A tool magazine's sheet drum, 710 mm across, needs its end closed toward the machining head, whose cover moves up and down 45 mm away; 120 of these ends are made a year. In the drum's end plane, measured from its axis, lie the shell's rim, the lid of a gearbox (from 200 mm in front to 281 mm behind, 192 mm below to 172 mm above) and four 30 mm wide tabs that reach 18 mm in from the drum's outside, at 45° up to front and rear, 45° down to the rear and 20° down to the front. The head's slide passes 342 mm behind the axis, the tool arm swings with its top 329 mm below it, and the part must come out through the 45 mm gap to reach the gearbox, in coolant spray and chips.

This is a cover that carries only itself, but it has moving neighbours on three sides. It is a flat disc of 2 mm DC01, laser cut and powder coated.

Two straight cuts make room. The rear one lies 325 mm behind the axis and leaves 17 mm to the head's slide; a full disc of 355 mm radius would run 13 mm into it. The lower one lies 305 mm below the axis, 24 mm above the tool arm.

There is no rim or flange. The sheet lifts off sideways by a few millimetres, drops down in the 45 mm gap and comes out to the front, with the head left in place.

Shell, gearbox lid and tabs end in one plane, so the flat sheet lies on all of them. Four M5 button screws go into the lid and hold the middle, where a sheet this large would otherwise drum. Four more go into the tabs and keep the edge against the shell.

The model, in CadQuery:

```python
"""Drum face."""

import math
import cadquery as cq

SHEET = 2


def polar(radius, degrees):
    return radius * math.cos(math.radians(degrees)), radius * math.sin(math.radians(degrees))


CLEARANCE = {5: 5.5}  # ISO 273, medium

DRUM_R, DRUM_X, DRUM_CUT = 355, (-158, 320), -305
DRUM_FACE_SCREWS = [(y, z) for y in (-160, 200) for z in (-100, 140)]
DRUM_TAB_SCREWS = [polar(DRUM_R - 10, 90 + a) for a in (-135, -45, 45, 110)]
DRUM_FLAT = 325

plane = cq.Workplane("YZ", origin=(DRUM_X[1] - SHEET, 0, 0))

flats = cq.Workplane("XY", origin=(DRUM_X[0], -DRUM_R - 1, DRUM_CUT)).box(
    DRUM_X[1] - DRUM_X[0], DRUM_FLAT + DRUM_R + 1, DRUM_R + 1 - DRUM_CUT, centered=False
)

# Clearance holes
holes = (
    plane.pushPoints(DRUM_FACE_SCREWS + DRUM_TAB_SCREWS)
    .circle(CLEARANCE[5] / 2)
    .extrude(SHEET)
)

face = plane.circle(DRUM_R).extrude(SHEET).intersect(flats).cut(holes)

result = face
```
